The base plate of a pool cleaner's head closes a hollow ASA hood from below and carries a soft sole pad. Datum: floor and vertical centre line, y to the rear.

- Hood: its skirt is a 171 mm wide oval inside, reaching y = -89, open behind y = 80. Four 4 mm pegs come down at radius 72 (-25° and 205°) and radius 80 (30° and 150°), to be headed underneath.
- Inlet bowl: 108.4 mm rim stands at height 38.5, with a 6 mm key at the rear; bonded. The same part's deck covers the heel, with its underside at height 48.9.
- Nose weight: 0.11 kg, two 4 mm pegs at x = ±36, y = -56.
- Sole pad: grips a 102.6 mm spigot that reaches down to height 24; goes on by hand, must hold 90 N. Leave a 97 mm waterway.

The hood must flood and drain. Chlorinated water. We build 30,000 a year.

A 2.5 mm plate with its top at 38.5 mm fills the skirt's oval, less a 0.15 mm bond line. ASA bonds to the hood and bowl, and injection moulding gives ring, lip and holes in one shot.

The pad's ring hangs from the plate with a 2.8 mm wall. Four barbs, each 22 mm wide and 1.8 mm proud, hold the pad: 90 N on about 158 mm² is 0.6 MPa. Their undersides slope as a lead-in. Windows in the plate above them let the mould form their square backs without slides.

A 1.4 mm lip with one gap centres the bowl and clocks its key. The six peg holes are 4.6 mm, which leaves play for four hood pegs and two weight pegs. Six more holes of 6 mm flood and drain the hood. A rear wall with five tapered fins closes the heel.

CAD program (CadQuery, mm):

```python
"""Foot. Closes the hood from below, carries the footpad and the nose weight, and ends in the finned heel."""

import math
import cadquery as cq

WALL = 2.5
BOND = 0.15  # bond line to the hood and to the bowl's rim
HOOD_ROWS = [
    (-93, 31, 0, 88.5, 96, 104, 2), (-92.5, 36, 0, 88, 95.5, 104, 2), (-90, 41.5, 0, 86.5, 93, 103, 2),
    (-85, 46.5, 0, 83, 88, 101, 2), (-77.5, 50.5, 0, 76.5, 80, 94, 2), (-69, 54.5, 0, 67.5, 69, 74, 2.1),
    (-61, 59.5, 0, 59.5, 61, 55, 2.3), (-55.5, 66, 0, 54, 57, 42, 2.65), (-52, 75, 1, 49.5, 55, 34, 3.05),
    (-50, 87, 4, 44.5, 54, 29, 3.3), (-47, 103, 10, 39.5, 53, 26, 3.4), (-41.5, 122, 17, 34.5, 50, 24, 3.5),
    (-33, 142, 25, 30.5, 47, 24, 3.65), (-21.5, 162, 34, 27.5, 44, 24, 3.8), (-7.5, 180, 43, 25.5, 42, 24, 4.1),
    (9.5, 196, 52, 25, 40, 24, 4.3), (29, 209.5, 60, 25.5, 37, 24, 4.5), (51, 220, 68, 26.5, 34, 24, 4.6),
    (72, 226.5, 76, 28, 32, 24, 4.8), (90, 230, 84, 29.5, 30, 24, 5), (103, 231, 89, 30.5, 30, 24, 5),
    (112, 229.5, 90, 31, 28.5, 23.5, 5), (118, 226, 90, 30.5, 25, 22.5, 5), (121, 221.5, 90, 29, 21, 20, 5),
    (122, 217, 90, 26.5, 17, 17, 5)]
HOOD_TAPER = 0.06  # each section widens toward the rear, which gives the cheeks their draft
HOOD_HEEL = 80
PEG_D, PEGS = 4, [(72, -25), (80, 30), (80, 150), (72, 205)]  # radius and angle
PEG_PLAY = 0.6
DRAIN_D, DRAIN_CIRCLE, DRAIN_ANGLES = 6, 72, (3, 55, 80, 100, 125, 177)  # the hood floods and drains through the foot's plate
FOOT_BORE_R = 48.5
FOOT_R = 51.3
FOOT_Z = 24
BARB, BARB_HEIGHT, BARB_WIDTH = 1.8, 4, 22  # four barbs hold the footpad
FLOOR_Z, FLOOR_TOP = 36, 38.5  # the foot's plate
BOWL_RIM_R, BOWL_LIP, BOWL_KEY = 54.2, 1.4, 6  # the bowl's rim sits in a lip on the foot, clocked by a key
DECK_Z, DECK_THICK = 50.5, 3.2
FIN_PITCH, FIN_COUNT, FIN_END, FIN_Z, FIN_HEIGHT = 24.5, 5, 97, 43, 11.5
HEEL_FIN_ROOT = 4.4
WEIGHT_R = (56.5, 77)
WEIGHT_PEG_X = 36
HEEL = HOOD_HEEL + 1.5
FAR = 300


def polar(radius, angle):
    return radius * math.cos(math.radians(angle)), radius * math.sin(math.radians(angle))


def smooth(rows, steps=2):
    """More rows, on a curve through the given ones."""
    rows = [[2 * a - b for a, b in zip(rows[0], rows[1])], *rows, [2 * a - b for a, b in zip(rows[-1], rows[-2])]]
    return [[b + t * (c - a + t * (2 * a - 5 * b + 4 * c - d + t * (3 * (b - c) + d - a))) / 2 for a, b, c, d in zip(*rows[k:k + 4])]
            for k in range(len(rows) - 3) for t in (i / steps for i in range(steps))] + [list(rows[-2])]


def turned(outline):
    """A solid of revolution about Z. Corners are (radius, height)."""
    return cq.Workplane("XZ").polyline(outline).close().revolve(360, (0, 0, 0), (0, 1, 0))


def crossed_bars(z, width, height, taper=0):
    """Two long bars that cross on the Z axis"""
    bar = cq.Workplane("XY", origin=(0, 0, z)).rect(FAR, width).extrude(height, taper=taper)
    return bar.union(bar.rotate((0, 0, 0), (0, 0, 1), 90))


def hood_section(y, z, tilt, half, front, back, full, count=22):
    """Evenly spaced points round one section of the hood, from the right of its back to the left."""
    fine = []
    for k in range(361):
        c, s = math.cos(math.radians(k / 2)), math.sin(math.radians(k / 2))
        depth = back if c > 0 else front
        along = math.copysign(abs(c) ** (2 / (2 + (full - 2) * max(depth / half, 1) ** 1.5)), c)
        fine.append(cq.Vector(half * abs(s) ** (2 / full) * (1 + HOOD_TAPER * along * depth / front), along * depth + front, 0))
    run = [0]
    for a, b in zip(fine, fine[1:]):
        run.append(run[-1] + (b - a).Length)
    spots = [(sum(r <= s for r in run) - 1, s) for s in (run[-1] * k / count for k in range(1, count))]
    side = [fine[i] + (fine[i + 1] - fine[i]) * ((s - run[i]) / (run[i + 1] - run[i])) for i, s in spots]
    ring = [*((p.x, p.y) for p in side), (0, 0), *((-p.x, p.y) for p in side[::-1])]
    dy, dz = polar(1, -tilt)
    return [cq.Vector(x, y + v * dy, z + v * dz) for x, v in ring]


def skin(inset=0.0):
    """The hood's outer body, or that body made smaller by inset all round."""
    rows = smooth(HOOD_ROWS)
    grid, sections = [hood_section(*row) for row in rows], []
    for k, ring in enumerate(grid):
        below, above, up = grid[max(k - 1, 0)], grid[min(k + 1, len(grid) - 1)], cq.Vector(0, *polar(1, 90 - rows[k][2]))
        normals = [(ring[i + 1] - ring[i - 1]).cross(below[i] - above[i]).normalized() for i in range(1, len(ring) - 1)]
        rise = normals[len(normals) // 2].dot(up)
        points = [p - (up * rise + (n - up * n.dot(up)) * ((1 - rise * abs(n.dot(up))) / max(1 - n.dot(up) ** 2, 0.08))) * inset for p, n in zip(ring[1:], normals)]
        sections.append(cq.Wire.assembleEdges([
            cq.Edge.makeSpline(points, parameters=list(range(len(points)))),
            cq.Edge.makeLine(points[-1], points[0])]))
    return cq.Solid.makeLoft(sections)


def peg_places():
    """Holes in the foot plate: four for the hood, two for the nose weight."""
    return [polar(*peg) for peg in PEGS], [(s * WEIGHT_PEG_X, -math.sqrt((sum(WEIGHT_R) / 2) ** 2 - WEIGHT_PEG_X ** 2)) for s in (1, -1)]


def foot_ring():
    """The ring that the footpad grips, with its four barbs"""
    barb_top = FOOT_Z + BARB_HEIGHT
    barbs = crossed_bars(FOOT_Z, BARB_WIDTH, 2 * BARB_HEIGHT).intersect(
        turned([(0, FOOT_Z), (FOOT_R - 0.7, FOOT_Z), (FOOT_R + BARB, barb_top - 1), (FOOT_R + BARB, barb_top), (0, barb_top)]))
    return barbs.union(turned([(0, FOOT_Z), (FOOT_R - 0.7, FOOT_Z), (FOOT_R - 0.15, FOOT_Z + 1), (FOOT_R, FLOOR_Z), (0, FLOOR_Z)]))


def barb_windows():
    """Windows in the foot's plate, through which the mould forms the barbs' backs"""
    low, high = FOOT_Z + BARB_HEIGHT, FLOOR_TOP + 1
    return crossed_bars(low, BARB_WIDTH + 0.6, high - low, taper=-3.2).intersect(
        turned([(FOOT_R - 0.2, low), (FOOT_R + BARB + 0.1, low), (FOOT_R + BARB + 0.75, high), (FOOT_R - 0.35, high)]))


def plate_holes(places, diameter):
    return cq.Workplane("XY", origin=(0, 0, FLOOR_Z)).pushPoints(places).circle(diameter / 2).extrude(FLOOR_TOP - FLOOR_Z)


wall_top = DECK_Z - DECK_THICK / 2

# plate and rear wall, shaped to the hood's skirt
plate = (
    cq.Workplane("XY")
    .box(FAR, FAR, FLOOR_TOP - FLOOR_Z, centered=(True, False, False))
    .translate((0, HEEL - FAR, FLOOR_Z))
)
rear_wall = (
    cq.Workplane("YZ")
    .polyline([(HEEL - WALL, FLOOR_TOP), (HEEL, FLOOR_TOP), (HEEL + 0.1, FIN_Z), (HEEL, wall_top), (HEEL - WALL + 0.2, wall_top)])
    .close()
    .extrude(70, both=True)
)
foot = plate.union(rear_wall).intersect(cq.Workplane(obj=skin(WALL + BOND)))
foot = foot.union(foot_ring())
foot = foot.union(turned([
    (BOWL_RIM_R + BOND, FLOOR_TOP), (BOWL_RIM_R + BOND + 1.5, FLOOR_TOP),
    (BOWL_RIM_R + BOND + 1.4, FLOOR_TOP + BOWL_LIP), (BOWL_RIM_R + BOND + 0.4, FLOOR_TOP + BOWL_LIP)]))

# gap in the lip for the body's key
foot = foot.cut(
    cq.Workplane("XY")
    .box(BOWL_KEY + 0.3, 4, 2 * BOWL_LIP, centered=(True, True, False))
    .translate((0, BOWL_RIM_R, FLOOR_TOP))
)

fin_sections = [
    cq.Wire.makePolygon([cq.Vector(x, y, FIN_Z + z) for x, z in (
        (half, 0), (half - 0.15, FIN_HEIGHT), (0.15 - half, FIN_HEIGHT),
        (-half, 0), (0.15 - half, -FIN_HEIGHT), (half - 0.15, -FIN_HEIGHT))], close=True)
    for y, half in ((HEEL - 1, HEEL_FIN_ROOT / 2), (FIN_END + 1, WALL / 2))]
fin = (
    cq.Workplane("YZ")
    .center((HEEL - 0.8 + FIN_END) / 2, FIN_Z)
    .rect(FIN_END - HEEL + 0.8, FIN_HEIGHT)
    .extrude(WALL, both=True)
    .edges("|X and >Y")
    .fillet(FIN_HEIGHT / 2 - 0.5)
    .intersect(cq.Workplane(obj=cq.Solid.makeLoft(fin_sections, True)))
)
for i in range(FIN_COUNT):
    foot = foot.union(fin.translate(((i - (FIN_COUNT - 1) / 2) * FIN_PITCH, 0, 0)))

foot = foot.cut(turned([(0, FOOT_Z), (FOOT_BORE_R + 0.9, FOOT_Z), (FOOT_BORE_R + 0.2, FOOT_Z + 1), (FOOT_BORE_R, FLOOR_TOP), (0, FLOOR_TOP)]))
foot = foot.cut(barb_windows())
foot = foot.cut(plate_holes(sum(peg_places(), []), PEG_D + PEG_PLAY))
foot = foot.cut(plate_holes([polar(DRAIN_CIRCLE, angle) for angle in DRAIN_ANGLES], DRAIN_D))

result = foot
```
